The rover's body has an upper and a lower plastic shell that meet at a level seam. Near the tail, on each flank, a small support must hold the lower rim at its distance from the chassis and keep the upper rim in line with it.

Heights are from the seam, distances from the chassis side plate's outer face.
- Side plate: 8 mm aluminium, with a 5.5 mm hole 29 mm below the seam, reached from inside.
- Lower shell: 3 mm ABS. Its inner face is about 62 mm out at 15 mm below the seam, and about 1.5 mm less at 43 mm below. Nothing may show outside.
- Upper shell: an 8 mm peg hangs down 48 mm out, its tip 29 mm below the seam. It comes straight down and is lifted off for service.
- A foam seal lies inside the lower rim, down to 10 mm below the seam.
- Load: hands leaning on the rim.
- Four a year.

The outer end must match a leaning, curved shell, and only four are wanted a year, so I print the stay in PA12. It is a block 20 mm wide and 28 mm high that fills the gap from plate to shell. Its top is 15 mm below the seam, 5 mm clear of the seal. The outer end follows the shell's slope and is bonded to it, so no screw shows.

At the plate end a 6.4 mm hole, 12.5 mm deep, takes a heat-set M5 insert, since a thread cut in nylon would wear. The peg's hole is 8.3 mm, which leaves printing play, and goes right through, so powder and grit fall out. The peg enters it by 14 mm. A 3 mm deep funnel at the mouth, 12.3 mm wide at the top, catches the peg when the shell is lowered and the fitter can't see it.

The part in FreeCAD (millimetres):

```python
"""Rear stay. The side plate's outer face lies at x = 194 and the seam at z = 551; y = 0 is the middle of the stay's width."""

import FreeCAD as App
import Part
from FreeCAD import Vector

INSERT = {3: (4, 5.7), 4: (5.6, 4), 5: (6.4, 9.5)}  # heat-set inserts for sintered nylon: hole, length
PRINTED = 0.3  # play of a seat in sintered nylon
STAY_W = 20
STAY_Z = (508, 536)
PEG_D = 8
PEG_IN = 14
SIDE_X = 194
FLANK_X = (254.51, 255.91)  # where the bonded pad meets the inside of the lower shell, at the heights in STAY_Z
PEG_X = round(FLANK_X[1]) - PEG_IN
STAY_SCREW_Z = sum(STAY_Z) / 2


def make_rim_stay():
    """Screwed to the side plate and bonded to the lower shell, it takes the upper shell's peg."""
    (low, top), bore = STAY_Z, (PEG_D + PRINTED) / 2
    points = [(SIDE_X, low), (FLANK_X[0], low), (FLANK_X[1], top), (SIDE_X, top)]
    outline = Part.makePolygon([Vector(x, -STAY_W / 2, z) for x, z in points + points[:1]])
    stay = Part.Face(outline).extrude(Vector(0, STAY_W, 0))
    stay = stay.cut(Part.makeCylinder(INSERT[5][0] / 2, INSERT[5][1] + 3, Vector(SIDE_X, 0, STAY_SCREW_Z), Vector(1, 0, 0)))
    stay = stay.cut(Part.makeCylinder(bore, top - low, Vector(PEG_X, 0, low)))
    return stay.cut(Part.makeCone(bore, bore + 2, 3, Vector(PEG_X, 0, top - 3)))


result = make_rim_stay()
Part.show(result)
```
